Each of a stand's three tubes ends in a part that joins it to one of three antenna adapters. One design has to serve all three. Lengths count rearward from its front face.

- Tube: 55 mm outside; it ends at 35 mm. A 6.1 mm hole in its left side at 80 mm fixes the antenna's angle.
- Two front adapters: six M6 screws on a 56 mm circle, one at the top. One of them also has a pilot of 37.8 mm, 4 long.
- Under-slung adapter: a plate 70 mm wide, 35 mm below the axis, with M5 screws 23 mm to each side at 52 and 110 mm.
- The antenna's cable runs through on the axis and needs 28 mm.
- Load: a 4 kg antenna, and 4 N m of roll.
- It must come off the tube again. No metal.
- 60 a year.

Gripping a tube and letting it go again suits a slit clamp. It is milled from PVC, standing, from both ends, then slit. The body is 125 mm long and 70 wide.

The front 35 mm stays solid apart from a 38 mm hole, which takes the cable and one adapter's pilot. It holds six M6 threads, 18 deep, and the tube stops against it. Behind it a 55.2 mm bore grips the tube over 90 mm.

A 4 mm slit runs along the top, and a cross slit frees the upper half from the solid front, so that it can close. M6 screws at 52 and 110 mm draw the 40 mm wide lug together, 34 mm above the axis, where they clear the bore.

A threaded hole in the left side takes a screw whose tip enters the tube. It carries 4 N m as 4 / 0.0275 = 145 N even if the clamp is loose. The M5 threads underneath lie 23 mm out, where the round bore leaves depth for them.

The part in FreeCAD (millimetres):

```python
"""Adapter clamp. Along y from its front face. The tube stops on the front wall; behind the cross slit the body closes on it."""

import math
import FreeCAD as App
import Part
from FreeCAD import Vector

FIT = 0.2  # play of routed joints
LEAD = 0.5  # lead-in chamfer
PITCH = {4: 0.7, 5: 0.8, 6: 1, 8: 1.25, 14: 1}
CLEAR = {4: 4.5, 5: 5.5, 6: 6.6, 8: 9, 14: 14.5}
X, Y, Z = Vector(1, 0, 0), Vector(0, 1, 0), Vector(0, 0, 1)
TUBE_D = 55
CLAMP_BORE = TUBE_D + FIT
CLAMP_W, CLAMP_L, CLAMP_LUG, CLAMP_TOP, CLAMP_SHOULDER = 70, 125, 40, 43, 10
CLAMP_FOOT, CLAMP_BEVEL, CLAMP_ROOT_R = 4, 2, 9
CLAMP_WALL, CLAMP_SLIT = 35, 4
CLAMP_SCREW_Y, CLAMP_SCREW_Z = (52, 110), 34
CLAMP_INDEX_Y = 80  # a screw in the left side enters a hole in the tube: it clocks the adapter, and keeps it on when the clamp is loose
CABLE_HOLE, HUB_SCREW_R = 38, 28
BRACKET_SCREW_X = 23


def polar(r, angle):
    return r * math.cos(math.radians(angle)), r * math.sin(math.radians(angle))


def facing(at, way):
    """A place whose z axis looks along way: out of a hole, or toward a screw's head."""
    return App.Placement(at, App.Rotation(Z, way))


def drilled_hole(d, depth, thread=None):
    """A blind hole that ends in the drill's point; with a thread, its first part has the major diameter."""
    mouth = [(thread[0] / 2, 0), (thread[0] / 2, -thread[1]), (d / 2, -thread[1])] if thread else [(d / 2, 0)]
    outline = [(0, 0), *mouth, (d / 2, -depth), (0, -depth - 0.3 * d), (0, 0)]
    section = Part.Face(Part.makePolygon([Vector(r, 0, z) for r, z in outline]))
    return section.revolve(Vector(0, 0, 0), Z, 360)


def tapped_hole(d, depth):
    """A blind thread, drilled three pitches deeper."""
    return drilled_hole(round(d - PITCH[d], 1), depth + 3 * PITCH[d], (d, depth))


HUB_SCREWS = [polar(HUB_SCREW_R, 90 + 60 * k) for k in range(6)]
BRACKET_SCREWS = [(a * BRACKET_SCREW_X, y) for a in (1, -1) for y in CLAMP_SCREW_Y]

half, lug = CLAMP_W / 2, CLAMP_LUG / 2
root = CLAMP_SHOULDER + half - lug
right = [(half - CLAMP_FOOT, -half), (half, CLAMP_FOOT - half), (half, CLAMP_SHOULDER), (lug, root), (lug, CLAMP_TOP - CLAMP_BEVEL), (lug - CLAMP_BEVEL, CLAMP_TOP)]
outline = right + [(-x, z) for x, z in right[::-1]] + right[:1]
section = Part.Face(Part.makePolygon([Vector(x, 0, z) for x, z in outline]))
clamp = section.extrude(Y * CLAMP_L)
clamp = clamp.makeFillet(CLAMP_ROOT_R, [e for e in clamp.Edges if abs(e.CenterOfMass.z - root) < FIT])

clamp = clamp.cut(Part.makeCylinder(CABLE_HOLE / 2, CLAMP_L, Vector(0, 0, 0), Y))
clamp = clamp.cut(Part.makeCylinder(CLAMP_BORE / 2, CLAMP_L - CLAMP_WALL, Vector(0, CLAMP_WALL, 0), Y))
clamp = clamp.cut(Part.makeCone(CLAMP_BORE / 2, CLAMP_BORE / 2 + LEAD, LEAD, Vector(0, CLAMP_L - LEAD, 0), Y))

clamp = clamp.cut(Part.makeBox(2 * CLAMP_W, CLAMP_SLIT, CLAMP_TOP, Vector(-CLAMP_W, CLAMP_WALL, 0)))
clamp = clamp.cut(Part.makeBox(CLAMP_SLIT, CLAMP_L, CLAMP_TOP, Vector(-CLAMP_SLIT / 2, CLAMP_WALL, 0)))

for y in CLAMP_SCREW_Y:
    at = Vector(0, y, CLAMP_SCREW_Z)
    clamp = clamp.cut(Part.makeCylinder(CLEAR[6] / 2, lug, at, X))
    clamp = clamp.cut(Part.makeCylinder(6 / 2, lug, at, X * -1))

for x, z in HUB_SCREWS:
    clamp = clamp.cut(tapped_hole(6, 18).transformed(facing(Vector(x, 0, z), Y * -1).toMatrix()))
for x, y in BRACKET_SCREWS:
    clamp = clamp.cut(tapped_hole(5, 11.5).transformed(facing(Vector(x, y, -half), Z * -1).toMatrix()))
clamp = clamp.cut(Part.makeCylinder(6 / 2, half / 2, Vector(-half, CLAMP_INDEX_Y, 0), X))

result = clamp.removeSplitter()
Part.show(result)
```
